Design the bell crank that turns a piston rod's pull into the sideways push of a gripper jaw. Measure from its pivot axis, in mm, with "inward" toward the rod.

- Pivot: a fixed 5 mm pin between walls 10.4 apart.
- Rod: a 4 mm cross pin, 20.7 inward, moves straight down from 4 above the pivot to 10.5 below. It sits in a slot 6.2 wide, and an opposite crank shares both slot and pin, with half the width each.
- Jaw: a socket 7.1 long and 9.2 wide, open from 15.5 to 21.5 above, with a 0.3 chamfer round its mouth. It must move 11, from 5.5 outward to 5.5 inward.
- Between them is a fixed window, 10 to 15 above, 18.6 long and 11 wide, centred on the pivot.

The crank slides in from outside along the walls, onto the cross pin; the window and the jaw then come down over its tip. At full pressure the pin pulls with 261 N and the jaw resists with up to 375 N. 60 strokes a minute, greased for life; 4,000 a year.

The shape has two arms, a boss and a stepped fork, so I cast it in stainless 420. Boss, fork and tip are then milled, the whole piece is hardened, and the bore and fork are ground.

The upper arm is 17 mm long and swings 19° either way for the 11 mm. The centre of its 7 mm round tip stays at least 0.5 mm above the socket's lower edge, and so 0.2 mm above its chamfer, on the flat wall.

The other arm is an open fork, so it can slide onto the cross pin. It reaches 24.8 mm, because the pin moves out to 23.2 mm along it at the end of the stroke. There the tilt of 27° raises the load to 293 N, and the prong sees about 250 MPa: 293 × 3.7 / (2.95 × 2.97² / 6).

The body is 6 mm thick, but the fork only 2.95 mm and to one side, so two share the slot. The boss is 10.2 mm long, with 0.1 mm at each wall. Chamfers on boss and fork lead them in.

CAD program (build123d, mm):

```python
"""Lever."""

from math import asin, atan, degrees, sqrt
from build123d import *

MOUTH = 0.3
EDGE = 0.3
LEAD = 0.5  # lead-in of the boss and the fork's end
PLAY = 0.04
JAW_STROKE = 11
PIVOT_X, PIVOT_Z, PIVOT_D = 20.7, 70, 5
LEVER_T, HUB_R, BOSS_D, BOSS_L, BOSS_ROOT_R = 6, 5.5, 9, 10.2, 0.8
ARM_L, TIP_D, NECK_W, NECK_R, CROOK_R = 17, 7, 5, 2.2, 3.2
FORK_L, FORK_W, FORK_T, FORK_STEP, FORK_ROOT, FORK_R = 24.8, 9.4, 2.95, 11, 20.2, 1
CROSS_PIN_D = 4
CROSS_PIN_Z = 74
LEAN = degrees(asin(JAW_STROKE / 2 / ARM_L))  # of the upper arm, outward
RISE = degrees(atan((CROSS_PIN_Z - PIVOT_Z) / PIVOT_X))  # of the fork
ARM_ANGLE = 90 - RISE + LEAN  # between the fork and the upper arm


def turned(profile):
    """A solid of revolution about Z, from its (radius, z) corners."""
    with BuildPart() as part:
        with BuildSketch(Plane.XZ) as section:
            Polygon(*profile, align=None)
        revolve(section.sketch, Axis.Z)
    return part.part


def through_hole(d, length, mouth=MOUTH):
    r = d / 2
    return turned([(0, 0), (r + mouth, 0), (r, mouth), (r, length - mouth), (r + mouth, length), (0, length)])


def cut(tool, places, into):
    """Takes the tool out of the part in hand at each place, pointing along into."""
    add([Plane(origin=p, z_dir=into).location * tool for p in places], mode=Mode.SUBTRACT)


def lever_outline(slot=True):
    """About the pivot: the fork points along -X, and the upper arm with its round tip stands on it."""
    neck = ARM_L - sqrt(TIP_D ** 2 - NECK_W ** 2) / 2
    with BuildSketch() as outline:
        Circle(HUB_R)
        Polygon((0, HUB_R), (-FORK_L, FORK_W / 2), (-FORK_L, -FORK_W / 2), (0, -HUB_R), align=None)
        with Locations(Rot(0, 0, 90 - ARM_ANGLE)):
            Polygon((HUB_R, 0), (NECK_W / 2, neck), (-NECK_W / 2, neck), (-HUB_R, 0), align=None)
            with Locations((0, ARM_L)):
                Circle(TIP_D / 2)
        tip = Vector(0, ARM_L).rotate(Axis.Z, 90 - ARM_ANGLE)
        fillet([v for v in outline.vertices() if abs((Vector(v) - tip).length - TIP_D / 2) < 0.01 and Vector(v).length < ARM_L - 1], NECK_R)
        fillet(outline.vertices().sort_by_distance((-HUB_R, HUB_R, 0))[0], CROOK_R)
        fillet(outline.vertices().group_by(Axis.X)[0], FORK_R)
        if slot:
            with Locations((-FORK_ROOT - FORK_L / 2, 0)):
                SlotCenterToCenter(FORK_L, CROSS_PIN_D + PLAY, mode=Mode.SUBTRACT)
            fillet([v for v in outline.vertices().group_by(Axis.X)[0] if abs(v.Y) < CROSS_PIN_D * 0.6], FORK_R / 2)
    return outline.sketch


def lever_body(outline, boss_length, fork_stock=0):
    """Z is the pivot. The fork is half as thick as the rest, so that the two forks lie side by side."""
    with BuildPart() as part:
        extrude(outline, LEVER_T / 2, both=True)
        Cylinder(BOSS_D / 2, boss_length)
        fillet([e for e in part.edges().filter_by(GeomType.CIRCLE) if abs(e.radius - BOSS_D / 2) < 0.01 and abs(e.center().Z) < LEVER_T / 2 + 0.01], BOSS_ROOT_R)
        with BuildSketch(Plane.XZ):
            with Locations((-FORK_STEP - fork_stock, LEVER_T / 2 - FORK_T - fork_stock)):
                RectangleRounded(FORK_L, LEVER_T, FORK_R, align=(Align.MAX, Align.MAX))
        extrude(amount=2 * HUB_R, both=True, mode=Mode.SUBTRACT)
    return part.part


with BuildPart() as part:
    add(lever_body(lever_outline(), BOSS_L))
    # lead-ins: the boss's rims for the pocket, and both faces of the fork's end for the rod's slot
    chamfer([e for e in part.edges().filter_by(GeomType.CIRCLE) if abs(abs(e.center().Z) - BOSS_L / 2) < 0.01], LEAD)
    with BuildSketch(Plane.XZ):
        with Locations([(-FORK_L, z) for z in (LEVER_T / 2, LEVER_T / 2 - FORK_T)]):
            RegularPolygon(LEAD, 4)
    extrude(amount=FORK_W, both=True, mode=Mode.SUBTRACT)
    cut(through_hole(PIVOT_D + PLAY, BOSS_L, EDGE), [(0, 0, -BOSS_L / 2)], (0, 0, 1))

result = part.part
```
